- Floor of a bench shaker. It carries the drive and sockets, and closes a plastic housing from below.
- Datum in mm: top face z = 0, x from the middle, y to the rear.
- Iron drive base: M5 threads at (±74, -59) and (±74, 142).
- Housing: M5 threads at (±104, -187) and (±80, 197).
- Feet: M5 studs at (±99, -167.5) and (±99, 174.5).
- Controller: M3 holes 120 x 54 apart about (0, -110), underside at z = 6.1.
- Snap-in rocker facing forward at (0, -193.5, 10.6), cut-out 28.5 x 10.5.
- Sockets facing rearward at y = 205, z = 14: M12 barrel jack with 11 mm flats at x = -22, DE-9 at x = 13 with screws 25 apart.
- A sounder aims down near (-22, -155).
- Room inside the housing: 414 long, 225 wide at y = -5, wider towards the ends.
- The housing's recess for the rocker comes down to the rim at the front, 59 wide and back to y = -194.5; the floor must clear it.
- Loaded machine: 11.5 kg, 113 N.
- -10 to 40 °C; 3,000 a year.

One sheet can hold the drive, the feet, and both upright faces for the switch and sockets. I cut it by laser from 1.9 mm DC01, fold it and powder coat it.

- **Side flanges.** The drive's weight hangs between feet 342 mm apart. A flat sheet has a second moment of only 222 x 1.9³ / 12 = 127 mm⁴. Two flanges, 270 mm long and 23.9 mm high overall, raise that about a hundredfold along their length.
- **Tabs.** The front one is 40 mm wide and takes the rocker. The rear one is 84 mm wide and takes both sockets. Reliefs at the ends of the rear and side bends keep the sheet from tearing.
- **Housing holes.** The front pair is round and locates the housing. The rear pair is slotted 7.5 x 5.5 mm, because over 384 mm the plastic moves about 0.7 mm against steel in a 30 K change.
- **Clinch holes.** Holes of 6.4 and 4.2 mm take self-clinching nuts for the feet and standoffs for the board.
- **Sound.** Seven 3 mm slots let the sounder be heard.

The model, in build123d:

```python
"""Bottom panel. Its underside is z = 0, so the brief's datum lies at z = 1.9; names ending in _Z are heights above the bench."""

from build123d import *

LENGTH, WIDTH, WALL = 420, 262, 3
FRONT_CORNER_Y, REAR_CORNER_Y, REAR_X = -195, 185, 104
POST_X, POST_Y, POST_STEP = 97.5, -204.5, 4.5  # corner posts stand proud of the bowed front
RELIEF_WAIST_X = 115.5
RECESS_W = 54
RECESS_Y = -196.5
RECESS_WALL = 2
FRONT_BOSS = (104, -187)
REAR_BOSS = (80, 197)
CONTROLLER_Y = -110
CONTROLLER_HOLES = (120, 54)
FLOOR_Z, FLOOR_T, FLOOR_BEND_R, TAB_CORNER_R = 18, 1.9, 1.5, 2
UNDER_Z = FLOOR_Z - FLOOR_T
SWITCH_TAB_Y, SWITCH_TAB_W, SWITCH_TAB_Z = RECESS_Y + RECESS_WALL + 1, 40, 38.5
SWITCH_Z = 28.6
SWITCH_CUT = (28.5, 10.5)
PORT_TAB_Y, PORT_TAB_W, PORT_TAB_Z = 205, 84, 46
SIDE_X, SIDE_Y, SIDE_L, SIDE_Z = 111, -5, 270, 40  # side flanges carry the drive's weight to the feet
SOCKET_Z, JACK_X, SERIAL_X, SERIAL_PITCH, JACK_FLATS = 32, -22, 13, 25, 11  # DE-9 and 5.5 x 2.5 barrel
SOUNDER_AT, SOUND_SLOTS_Y = (-22, -53), -156  # the sounder's -53 is measured along the sloping control panel; only its x is used here
FOOT_X = 99
FOOT_YS = (-167.5, 174.5)
BASE_SCREW_X = 74
BASE_SCREW_YS = (-59, 142)


def both(x, *ys):
    return [(side * x, y) for y in ys for side in (-1, 1)]


BASE_SCREWS = both(BASE_SCREW_X, *BASE_SCREW_YS)
FEET = both(FOOT_X, *FOOT_YS)
BOARD_HOLES = both(CONTROLLER_HOLES[0] / 2, -CONTROLLER_HOLES[1] / 2, CONTROLLER_HOLES[1] / 2)
STANDOFFS = [(x, y + CONTROLLER_Y) for x, y in BOARD_HOLES]


def bent_edge(t, r, width):
    """A quarter bend that starts at y = 0 on a sheet from z = 0 to t, and turns up."""
    with BuildPart() as bend:
        with BuildSketch(Plane.YZ):
            with Locations((0, r + t)):
                Circle(r + t)
                Circle(r, mode=Mode.SUBTRACT)
            Rectangle(r + t, r + t, align=Align.MIN, mode=Mode.INTERSECT)
        extrude(amount=width / 2, both=True)
    return bend.part


def flange(t, r, width, height, corner):
    with BuildPart() as leg:
        add(bent_edge(t, r, width))
        with BuildSketch(Plane.XZ.offset(-r)) as face:
            with Locations((0, r + t)):
                Rectangle(width, height - r - t, align=(Align.CENTER, Align.MIN))
            fillet(face.vertices().group_by(Axis.Y)[-1], corner)
        extrude(amount=-t)
    return leg.part


def housing_plan(waist, inset):
    """The rim's outline: bowed front, corner posts, waisted sides, chamfered rear."""
    front, rear = (WIDTH / 2, FRONT_CORNER_Y), (WIDTH / 2, REAR_CORNER_Y)
    with BuildSketch() as plan:
        with BuildLine():
            Polyline((POST_X, POST_Y + POST_STEP), (POST_X, POST_Y), front)
            ThreePointArc(front, (waist, (FRONT_CORNER_Y + REAR_CORNER_Y) / 2), rear)
            Line(rear, (REAR_X, LENGTH / 2))
            mirror(about=Plane.YZ)
            Line((REAR_X, LENGTH / 2), (-REAR_X, LENGTH / 2))
            ThreePointArc((-POST_X, POST_Y + POST_STEP), (0, -LENGTH / 2), (POST_X, POST_Y + POST_STEP))
        make_face()
        if inset:
            offset(amount=-inset, kind=Kind.INTERSECTION)
    return plan.sketch


SWITCH_BEND_Y, PORT_BEND_Y = SWITCH_TAB_Y + FLOOR_T + FLOOR_BEND_R, PORT_TAB_Y - FLOOR_T - FLOOR_BEND_R
SIDE_BENDS = [Location((side * (SIDE_X - FLOOR_T - FLOOR_BEND_R), SIDE_Y, 0), -90 * side) for side in (-1, 1)]


def floor_outline():
    with BuildSketch() as floor:
        add(housing_plan(RELIEF_WAIST_X, WALL + 0.5))
        fillet([v for v in floor.vertices() if abs(v.X) > POST_X + 4], 3)
        with Locations((0, SWITCH_BEND_Y)):
            Rectangle(RECESS_W + 8, 30, align=(Align.CENTER, Align.MAX), mode=Mode.SUBTRACT)
        for place, width in ((Pos(0, PORT_BEND_Y), PORT_TAB_W), *[(place, SIDE_L) for place in SIDE_BENDS]):
            with Locations(place):
                Rectangle(width + 3, 30, align=(Align.CENTER, Align.MIN), mode=Mode.SUBTRACT)
                with Locations(*both(width / 2 + 1.5, 12)):  # bend reliefs
                    SlotOverall(30, 3, rotation=90, mode=Mode.SUBTRACT)
        for places, d in ((BASE_SCREWS + both(*FRONT_BOSS), 5.5), (FEET, 6.4), (STANDOFFS, 4.2)):
            with Locations(*places):
                Circle(d / 2, mode=Mode.SUBTRACT)
        with Locations(*both(*REAR_BOSS)):  # the front screws locate the housing; these slots let it shrink and grow
            SlotOverall(7.5, 5.5, rotation=90, mode=Mode.SUBTRACT)
        with Locations((SOUNDER_AT[0], SOUND_SLOTS_Y)):
            with GridLocations(6, 0, 7, 1):
                SlotOverall(24, 3, rotation=90, mode=Mode.SUBTRACT)
    return floor.sketch


def socket_holes():
    """Cut-outs of the DE-9 socket and the barrel jack, about their common centre line."""
    with BuildSketch() as keyed:
        Circle(6.2)
        Rectangle(14, JACK_FLATS + 0.4, mode=Mode.INTERSECT)
    with BuildSketch() as holes:
        with Locations((SERIAL_X, 0)):
            Trapezoid(20.4, 11, 80, rotation=180)
        fillet(holes.vertices(), 2.5)
        with Locations(*[(SERIAL_X + x, y) for x, y in both(SERIAL_PITCH / 2, 0)]):
            Circle(1.65)
        with Locations((JACK_X, 0)):
            add(keyed.sketch)
    return holes.sketch


with BuildPart() as panel:
    extrude(floor_outline(), FLOOR_T, dir=(0, 0, 1))
    with Locations(Location((0, SWITCH_BEND_Y, 0), 180)):
        add(flange(FLOOR_T, FLOOR_BEND_R, SWITCH_TAB_W, SWITCH_TAB_Z - UNDER_Z, TAB_CORNER_R))
    with Locations((0, PORT_BEND_Y)):
        add(flange(FLOOR_T, FLOOR_BEND_R, PORT_TAB_W, PORT_TAB_Z - UNDER_Z, TAB_CORNER_R))
    with Locations(*SIDE_BENDS):
        add(flange(FLOOR_T, FLOOR_BEND_R, SIDE_L, SIDE_Z - UNDER_Z, TAB_CORNER_R))
    with BuildSketch(Plane.XZ.offset(-SWITCH_TAB_Y)):
        with Locations((0, SWITCH_Z - UNDER_Z)):
            Rectangle(*SWITCH_CUT)
    extrude(amount=-FLOOR_T, mode=Mode.SUBTRACT)
    with BuildSketch(Plane.XZ.offset(-PORT_TAB_Y)):
        with Locations((0, SOCKET_Z - UNDER_Z)):
            add(socket_holes())
    extrude(amount=FLOOR_T, mode=Mode.SUBTRACT)

result = panel.part
```
